Lower half of a quadcopter's slide-in battery pack, handled by pupils; 30,000 a year. Datum: craft centre, rear +x, z = 0 at the joint with the upper half.
- The cell, 42 x 25 x 7.5 mm, is centred at x = 12 with its underside at z = -4.4.
- A socket, 9 mm wide and 4.4 mm high, opens at x = -24. Its flange, 11 x 6 mm and 1 mm thick, must take the push of the contacts.
- The pack enters over a sill at x = 32.5, z = -16.5. The mouth there is 41.5 mm wide.
- Further in, guide walls close from 15.7 to 14.4 mm either side of the middle. Ledges, 12.6 to 15.3 mm off the middle, ramp up from the floor at x = 8 and are level, at z = -16.4, from x = -0.5 to -11.3.
- The pack must stay in through bumps, and come out with one finger and no tool.
- The upper half has 3 mm pegs, 0.8 mm long, with 1.4 mm screws from below, at (-21.1, ±11) and (38.5, ±17.3). On the middle line, a stop hangs from it down to z = -13.9, from x = 33.5 to 37.5.

One hand must both release and pull, so the latch is in the grip. A U-shaped slot frees a tongue in its floor, 26 mm wide, 14.8 mm long and 0.9 mm thick. Its 1.4 mm barb drops behind the sill, and a raised button between barb and root lifts it. Clearing the sill takes about 1.1 mm at the barb. With the finger 9.3 mm from the root, that is about 1.1 % strain, which ABS stands; the finger force is to be tested. A harder press ends at the upper half's stop, 1.4 mm above the tongue, at about 1.6 %, still short of ABS's yield at 2 % or more.

The cell's box is much shallower than the mouth, so two keels run under it down to the grip's level. They rise toward the nose, ride over the sill and end on the ledges. Fins widen from the box to the grip and centre it in the mouth.

Ribs back the socket's flange, part its tails and stop the cell. Wells in the underside take the screws. A two-part mould makes it, and forms the latch slot from below.

The part in CadQuery (millimetres):

```python
"""Case bottom."""

import math
import cadquery as cq

CASE_WALL = 0.9
RIB = 0.9
DRAFT, SLIGHT_DRAFT = 1, 0.6
CLEAR_D = 1.6
WELL_D = 3.4
SPIGOT_D = 3
SPIGOT_PLAY, SPIGOT_L = 0.2, 0.8
GRIP_X, GRIP_W, GRIP_Z, GRIP_CORNER, GRIP_EDGE = (28, 47), 41, (-26.4, -2.5), 4.5, 1.8
NOSE_X, NOSE_CORNER, CASE_W, CASE_Z = -24, 2.5, 28.5, (-15.5, -4.9)
NOSE_LEAD_IN = 0.5
SPLIT_Z = sum(CASE_Z) / 2
SILL_X = 32.5
GRIP_LEAD_IN = 0.5
KEEL_Y = 13.5
KEEL_X = (NOSE_X + 1.8, NOSE_X + 1.8 + CASE_Z[0] - GRIP_Z[0])  # from and to where a keel's prow falls
FIN_X = 16  # from here a fin on each side widens to the grip, and centres it in the mouth
CELL, CELL_X = (42, 25, 7.5), 12  # cell 752540 with its protection circuit
CELL_STOP_Y = 9
CELL_PLAY = 0.3
CASE_SCREWS = [(x, side * y) for x, y in ((NOSE_X + 2.9, 11), (38.5, 17.3)) for side in (1, -1)]
CASE_GRIP = 1
TONGUE_X, TONGUE_W, TONGUE_GAP, BARB_H, BARB_PLAY = (30, 44.8), 26, 1, 1.4, 0.5  # latch
BUTTON_X = (34.7, 36.2)
BUTTON_H = 2.9
POWER_SOCKET = (5, 9, 4.4)
POWER_FLANGE = (1, 11, 6)
POWER_TAIL = (2.5, 0.4, 1.6)
BLADE_PITCH = 3


def screw_posts(d, start, end, draft=SLIGHT_DRAFT):
    """A round post or core pin at each case screw, d across at its tip, z = start, and wider toward its root, z = end."""
    root = d / 2 + abs(end - start) * math.tan(math.radians(draft))
    low, high = (d / 2, root) if start < end else (root, d / 2)
    post = cq.Solid.makeCone(low, high, abs(end - start), cq.Vector(0, 0, min(start, end)))
    return cq.Workplane("XY").pushPoints(CASE_SCREWS).eachpoint(lambda loc: post.moved(loc))


def block(x, y, start, end, draft=SLIGHT_DRAFT):
    """A rib or a block between two x and two y at its tip, z = start, and wider toward its root, z = end."""
    length, width = abs(x[1] - x[0]), abs(y[1] - y[0])
    spread = abs(end - start) * math.tan(math.radians(draft))
    return (
        cq.Workplane("XY", origin=(sum(x) / 2, sum(y) / 2, start))
        .rect(length, width)
        .workplane(offset=end - start)
        .rect(length + 2 * spread, width + 2 * spread)
        .loft(ruled=True)
    )


def about(middle, size):
    return middle - size / 2, middle + size / 2


def grip_plan(inset):
    """The outline of the grip, with its rear corners rounded."""
    return (
        cq.Sketch()
        .rect(GRIP_X[1] - GRIP_X[0] - 2 * inset, GRIP_W - 2 * inset)
        .vertices(">X")
        .fillet(GRIP_CORNER - inset)
    )


def case_form(inset=0):
    """The bottom half of the case, solid: the box for the cell, and the grip."""
    high = SPLIT_Z - GRIP_Z[0] - inset
    foot = grip_plan(inset + high * math.tan(math.radians(DRAFT)))
    grip = (
        cq.Workplane("XY", origin=(sum(GRIP_X) / 2, 0, 0))
        .placeSketch(grip_plan(inset), foot.moved(cq.Location(cq.Vector(0, 0, -high))))
        .loft()
        .edges()
        .filter(lambda e: e.Center().z < 0.1 - high and e.Center().x > GRIP_X[0] + 2)
        .fillet(GRIP_EDGE - inset)
    )
    if not inset:
        grip = grip.faces("<X").edges().filter(lambda e: e.Center().z < -1).chamfer(GRIP_LEAD_IN)

    nose, back = NOSE_X + inset, GRIP_X[0] + 2
    plan = (
        cq.Sketch()
        .rect(back - nose, CASE_W - 2 * inset)
        .vertices("<X")
        .fillet(NOSE_CORNER - inset)
    )
    form = (
        cq.Workplane("XY", origin=((nose + back) / 2, 0, 0))
        .placeSketch(plan)
        .extrude(-(SPLIT_Z - CASE_Z[0] - inset), taper=DRAFT)
    )
    if not inset:
        form = form.faces("<Z").edges("<X").chamfer(NOSE_LEAD_IN)
    return form.union(grip)


def case_room():
    """The room in the bottom half, with the window and the ribs that hold the socket, part its tails and stop the cell."""
    room = case_form(CASE_WALL).union(
        block((NOSE_X - 1, NOSE_X + 2), about(0, POWER_SOCKET[1] + 0.1), -(POWER_SOCKET[2] / 2 + 0.05), 0, DRAFT)
    )
    rib = NOSE_X + CASE_WALL + POWER_FLANGE[0] + 0.15
    tails, stop = NOSE_X + POWER_SOCKET[0] + 0.3, CELL_X - CELL[0] / 2 - CELL_PLAY
    for way in (1, -1):
        room = (
            room
            .cut(block((rib, rib + CASE_WALL), (way * (POWER_SOCKET[1] / 2 + 0.2), way * CASE_W / 2), 0, -5))
            .cut(block((tails, tails + POWER_TAIL[0] + 1), about(way * BLADE_PITCH / 2, RIB), 0, -5))
            .cut(block((stop - RIB, stop), (way * CELL_STOP_Y, way * CASE_W / 2), 0, -5))
        )
    return room.cut(screw_posts(WELL_D + 2 * CASE_WALL, 0, GRIP_Z[0] - GRIP_Z[1]))


def case_keel(side):
    floor, deep = CASE_Z[0] - SPLIT_Z, GRIP_Z[0] - SPLIT_Z
    prow = (
        cq.Workplane("XZ")
        .polyline([(KEEL_X[0] - 2, floor + 2), (KEEL_X[1] + 2, deep - 2), (KEEL_X[0] - 2, deep - 2)])
        .close()
        .extrude(GRIP_W / 2, both=True)
    )
    return block((NOSE_X + 1, GRIP_X[0] + 0.85), about(side * KEEL_Y, RIB), deep, floor + 0.3).cut(prow)


def case_fin(side):
    return (
        cq.Workplane("XY")
        .polyline([
            (FIN_X, side * (CASE_W / 2 - 0.3)),
            (GRIP_X[0] + 0.5, side * (CASE_W / 2 - 0.3)),
            (GRIP_X[0] + 0.5, side * (GRIP_W / 2 - 0.1)),
        ])
        .close()
        .extrude(-RIB)
    )


def tongue_slot():
    """The slot that frees the latch tongue."""
    start, end = TONGUE_X[0] - TONGUE_GAP + 0.15, TONGUE_X[1]
    inner, outer = TONGUE_W / 2, TONGUE_W / 2 + TONGUE_GAP
    return (
        cq.Workplane("XY", origin=(0, 0, GRIP_Z[0] - SPLIT_Z - 2))
        .polyline([
            (start, -outer), (end, -outer), (end, -inner), (TONGUE_X[0], -inner),
            (TONGUE_X[0], inner), (end, inner), (end, outer), (start, outer),
        ])
        .close()
        .extrude(2 + CASE_WALL)
    )


low, catch = GRIP_Z[0] - SPLIT_Z, SILL_X - BARB_PLAY
bottom = case_form().cut(case_room())
for side in (1, -1):
    bottom = bottom.union(case_keel(side))
for side in (1, -1):
    bottom = bottom.union(case_fin(side))

# The barb drops behind the bay's sill; a finger on the button lifts it
barb = (
    cq.Workplane("XZ")
    .polyline([(TONGUE_X[0], low), (catch - 0.25, low - BARB_H), (catch, low - BARB_H), (catch, low)])
    .close()
    .extrude(TONGUE_W / 2, both=True)
)
button = (
    cq.Workplane("XZ")
    .polyline([
        (BUTTON_X[0], low), (BUTTON_X[0] + 0.1, low - BUTTON_H),
        (BUTTON_X[1] - 0.3, low - BUTTON_H), (BUTTON_X[1], low),
    ])
    .close()
    .extrude(TONGUE_W / 2, both=True)
)
bottom = bottom.union(barb).union(button)

# Spigot seats, screw wells and clearance holes
clearance = (
    cq.Workplane("XY", origin=(0, 0, -SPIGOT_L))
    .pushPoints(CASE_SCREWS)
    .circle(CLEAR_D / 2)
    .extrude(-CASE_GRIP)
)
bottom = (
    bottom
    .cut(screw_posts(SPIGOT_D + SPIGOT_PLAY, -SPIGOT_L, 0, 3))
    .cut(tongue_slot())
    .cut(screw_posts(WELL_D, -SPIGOT_L - CASE_GRIP, low - 1))
    .cut(clearance)
)

result = bottom
```
